One seal closes the joint between the two ABS halves of a pool robot's battery and pump box, which must stay dry 2 m down in chlorinated water. The lower half has a groove 2.6 mm deep and about 4.7 mm wide, and the upper half's flat face closes on it until the flanges touch. The groove's middle line runs 1 mm inside the outline (-39, 118), (57, 118), (57, 150), (39, 150), (39, 198), (55, 198), (55, 261), (-55, 261), (-55, 198), (-39, 198), in mm, whose corners have a radius of 7 mm. Ten 3.5 mm screws pull the joint together. The box is opened for a change of battery, and 20,000 seals are needed a year.

The flanges stop against each other, so the groove's depth sets the squeeze and the cord's size is the real choice. A round cord of 3.5 mm in a 2.6 mm groove is squeezed by 0.9 mm, or 26%. That takes up some waviness in two mouldings without asking much of plastic threads.

The cord's section is 9.6 mm² and the groove's about 12 mm², so it fills some 80%. Rubber hardly compresses, and the rest is room for it to spread.

I use silicone of 50 Shore A, which is soft and recovers well when the box is opened again. The gasket is moulded in one piece to the groove's path. A joined length of cord would have a splice to leak, and would have to be coaxed round ten corners. The mould parts at the cord's mid-height, so the flash lies on the sides and the two sealing faces stay clean.

CAD program (build123d, mm):

```python
"""Gasket. A round cord in the shape of the groove, of 50 Shore A."""

import math
from build123d import *

PUMP = [(-39, 118), (57, 118), (57, 150), (39, 150), (39, 198), (55, 198), (55, 261), (-55, 261), (-55, 198), (-39, 198)]
PUMP_R = 7
GASKET_D = 3.5
GROOVE = (-1.3, 3.35)


def outline(points, r=0, inset=0):
    """A closed anticlockwise polygon, moved in by inset, with corners of radius r (one, or one for each corner)."""
    corners, radii = [], r if isinstance(r, (list, tuple)) else [r] * len(points)
    for a, b, c, radius in zip([points[-1], *points], points, [*points[1:], points[0]], radii):
        u, v = (Vector(b) - Vector(a)).normalized(), (Vector(c) - Vector(b)).normalized()
        turn = math.atan2(u.cross(v).Z, u.dot(v))
        inward = Vector(0, 0, 1).cross(u + v).normalized()
        at = Vector(b) + inward * inset / math.cos(turn / 2)
        radius = radius and max(radius - math.copysign(1, turn) * inset, 0.5)
        leg, sag = radius * abs(math.tan(turn / 2)), math.copysign(radius / math.cos(turn / 2) - radius, turn)
        corners.append([at - u * leg, at + inward * sag, at + v * leg] if radius else [at])
    edges = []
    for this, following in zip(corners, [*corners[1:], corners[0]]):
        edges += [Edge.make_three_point_arc(*this)] if len(this) == 3 else []
        edges.append(Edge.make_line(this[-1], following[0]))
    return Wire(edges)


path = outline(PUMP, PUMP_R, sum(GROOVE) / 2)
with BuildPart() as gasket:
    with BuildSketch(Plane(path @ 0, z_dir=path % 0)):
        Circle(GASKET_D / 2)
    sweep(path=path)

result = gasket.part
```
